Four status LEDs in a server's chassis must show on the front of its cover, each as a lamp and a second lit window above it. Taking the middle of the LED row on the chassis face as datum, the LEDs are at x ±3 and ±9 mm, flush with that face; each channel passes a slot 3.6 mm wide and 6 mm high in a metal sheet whose front is 13 mm forward, then runs between dark ribs 4.8 mm apart that begin at 14.2 mm. It ends in two holes in a panel that slopes back at 35°: one of 2.6 mm, 1.6 mm up and 19.4 mm forward, and one of 2.2 mm, 1.6 mm down and 21.6 mm forward. The cover is made 20,000 times a year and works at 5 to 35 °C.

Clear polycarbonate carries the light by internal reflection, and injection moulding in a polished tool makes all four channels as one piece.

Each channel is a pair of merged 3.2 mm rods, 5.6 mm high together, which fits the slot with 0.2 mm a side. Its rear face stops 1 mm from the LED, so the two never touch. In front of the sheet the rods part and taper, without a shoulder that would lose light, into nibs of 2.2 and 1.8 mm.

The nibs' ends are square to the channel. Cut to the panel's 35°, they would come close to polycarbonate's critical angle of 39° and throw much of the light aside.

A bridge 1.2 mm thick joins the channels and fills the space between sheet and ribs, which holds the piece without screws. The mould parts and gates there, away from the faces that pass light.

CAD program (CadQuery, mm):

```python
"""Light pipe. Four channels on a bridge.

x = 0 is the middle of the LED row and z = 0 the chassis face, but y = 0 is the cover's mid-height, 14.9 mm below the LEDs.
"""

from math import radians, tan
import cadquery as cq

DEPTH = 28
RIB = 1.2
DRAFT, RIB_DRAFT = 1, 0.5
BAND = 18.5  # height of the flat middle of the cover's face; above and below it a facet slopes back at 45 degrees


def level(y):
    """The z of the facet at height y."""
    return DEPTH + BAND / 2 - abs(y)


PANEL_Y = (11.5, 20)
PANEL_ANGLE, PANEL_SINK = 35, 0.3
FRAME_Z = 13
LAMPS, LAMP_PITCH = 4, 6
NIBS = ((16.5, 2.2), (13.3, 1.8))  # height and diameter: symbol window, lamp
ROD_Y, ROD_W, ROD_H, ROD_Z, NIB_L = 14.9, 3.2, 5.6, 1, 3.2
BRIDGE_W, BRIDGE_T = 1.6, 1.2
BAFFLE_L, BAFFLE_Z = LAMPS * LAMP_PITCH + RIB, FRAME_Z + BRIDGE_T


def panel_level(y):
    """The z of a sunk panel's floor at height y."""
    return level(PANEL_Y[1]) - PANEL_SINK + (PANEL_Y[1] - y) * tan(radians(PANEL_ANGLE))


def light_channel():
    """Twin rods that take the light of one LED of the server, then part and taper into the two nibs in the face."""
    twins = [(0, ROD_Y + s * (ROD_H - ROD_W) / 2) for s in (1, -1)]
    tip_r = ROD_W / 2 - (BAFFLE_Z - ROD_Z) * tan(radians(RIB_DRAFT))
    rod = (
        cq.Workplane("YZ", origin=(0, twins[1][1], 0))
        .polyline([(0, ROD_Z), (tip_r, ROD_Z), (ROD_W / 2, BAFFLE_Z), (0, BAFFLE_Z)])
        .close()
        .revolve(360, (0, 0), (0, 1))
    )
    channel = rod.union(rod.mirror("XZ", (0, ROD_Y, 0)))
    for root, (y, d) in zip(twins, NIBS):
        nib_z = panel_level(y) - NIB_L
        neck = (
            cq.Workplane("XY", origin=(0, 0, BAFFLE_Z))
            .moveTo(*root)
            .circle(ROD_W / 2)
            .workplane(offset=nib_z - BAFFLE_Z)
            .moveTo(0, y)
            .circle(d / 2)
            .loft()
        )
        nib = (
            cq.Workplane("XY", origin=(0, y, nib_z))
            .circle(d / 2)
            .extrude(NIB_L, taper=RIB_DRAFT)
        )
        channel = channel.union(neck).union(nib)
    return channel


channel = light_channel()
pipe = (
    cq.Workplane("XY", origin=(0, ROD_Y, BAFFLE_Z))
    .rect(BAFFLE_L, BRIDGE_W)
    .extrude(-BRIDGE_T, taper=DRAFT)
)
for i in range(LAMPS):
    pipe = pipe.union(channel.translate(((i - (LAMPS - 1) / 2) * LAMP_PITCH, 0, 0)))

result = pipe
```
